- Carries a plate that pushes bags to the middle of a placing head. Two such plates face each other, each on two of these; 120 a year.
- It slides on a level, hardened 20 mm rod, which lies clear above the bags.
- Datum: the pushing face of the plate. The plate is 5 mm stainless steel, and this part passes through it.
- The face moves between 125 and 300 mm from the head's middle. The opposite plate moves in mirror image on the same rods.
- The head's side wall stands 337 mm from the middle.
- Bushes: 23 mm outside, 20 mm long in the seat, with a 30 mm collar 1.5 mm thick.
- The push is 1.3 kN at the drive's rated torque, when one plate alone meets the bag. It acts up to 131 mm to one side of the bag's centre and 220 mm above it, so the plate tries to skew and tip.
- Product dust; the plate stays unpainted.

Skewing and tipping are the real loads: 1.3 kN gives about 170 N m at 131 mm and 286 N m at 220 mm, shared by two sliders. The farther apart the bushes, the less each one carries, so I use all the length there is.

Toward the middle there is room for 125 mm before the opposite slider is met. Toward the wall there is 337 - 300 = 37 mm. Less a 1.5 mm collar at each end, the tube is 159 mm long. With the bushes' centres about 140 mm apart, each carries some 0.6 kN from skewing and 1.0 kN from tipping, together 1.2 kN, or 2.8 MPa on its bore.

I take 304 tube, 32 mm outside, because it welds to the stainless plate and needs no paint. The 23 mm bore leaves a 4.5 mm wall, and the collars stay inside the outer diameter. The tube is sawn, faced and chamfered so that the bushes start straight. The bore is reamed after welding, since the weld would pull a finished seat out of round.

The model, in CadQuery:

```python
"""Guide slider."""

import cadquery as cq

HEAD_HALF = 340
HEAD_T = 3
HEAD_IN = HEAD_HALF - HEAD_T
BUSH_RIM = 1.5
GAP_RANGE = (250, 600)
SLIDER_D, SLIDER_BORE, SLIDER_IN, SLIDER_OUT = 32, 23, GAP_RANGE[0] / 2, HEAD_IN - GAP_RANGE[1] / 2


def sleeve(d, bore, z0, z1, edge=1):
    """A round bar or bush with lead-in chamfers."""
    return (
        cq.Workplane("XY", origin=(0, 0, z0))
        .circle(d / 2)
        .circle(bore / 2)
        .extrude(z1 - z0)
        .edges("%CIRCLE")
        .edges(cq.selectors.RadiusNthSelector(-1))
        .chamfer(edge)
        .edges("%CIRCLE")
        .edges(cq.selectors.RadiusNthSelector(0))
        .chamfer(edge / 2)
    )


def make_guide_slider():
    return sleeve(SLIDER_D, SLIDER_BORE, BUSH_RIM - SLIDER_IN, SLIDER_OUT - BUSH_RIM)


result = make_guide_slider()
```
